A servo reads its output angle from a magnet that turns with the output shaft. This part carries the magnet below the shaft.

Take the shaft's lower end face as datum. The steel shaft is 8 mm across there and has a central hole, 4.0 mm in diameter and 4.0 mm deep to the start of its drill point. The magnet is a diametral disc, 5 mm across and 2 mm thick. Its lower face must lie 3.5 mm below the datum; this leaves about 1 mm of air above the sensor. Steel close behind the magnet would draw off its field. The surrounding hole in the case is 14 mm wide, and the shaft goes in through an 8 mm bearing bore with this part already fitted.

The part turns at up to 222 degrees/s and carries no outside load, but the magnet must never shift on the shaft. The space is greasy and may get hot. We need 1,500 a year.

The magnet needs a non-magnetic spacer that stays on the shaft's axis. Brass C360 does not disturb the field and turns cleanly, so the holder is a plain turned part.

A 3.94 mm stem, 3.5 mm long, enters the 4 mm hole. The 0.06 mm of play on diameter leaves a film for retaining compound, and the stem ends 0.5 mm short of the hole's drill point, so the shoulder seats first. That shoulder fixes the magnet's height.

The body is 7.6 mm across, just under the shaft's 8 mm, so the whole holder passes the bearing with the shaft. It is 3.5 mm high. A pocket 5.1 mm wide and 2 mm deep takes the magnet flush and leaves 1.5 mm of brass between it and the steel, with a 1.25 mm wall round it. The magnet is bonded in as well. Chamfers of 0.3 mm lead in both magnet and stem.

The part in CadQuery (millimetres):

```python
"""Magnet holder, stem up. Z = 0 is its lower face, 3.5 mm below the shaft's lower end face."""

import cadquery as cq

LEAD_IN = 0.3
STEM_D = 4
STEM_L = 3.5
STEM_PLAY = 0.06
HOLDER_D, HOLDER_H, MAGNET_D, MAGNET_T, MAGNET_PLAY = 7.6, 3.5, 5, 2, 0.1

holder = (
    cq.Workplane("XY")
    .circle(HOLDER_D / 2)
    .extrude(HOLDER_H)
    .faces(">Z")
    .workplane()
    .circle((STEM_D - STEM_PLAY) / 2)
    .extrude(STEM_L)
    .faces("<Z")
    .workplane(origin=(0, 0, 0))
    .hole(MAGNET_D + MAGNET_PLAY, MAGNET_T)
    .faces("<Z or >Z")
    .edges()
    .chamfer(LEAD_IN)
)

result = holder
```
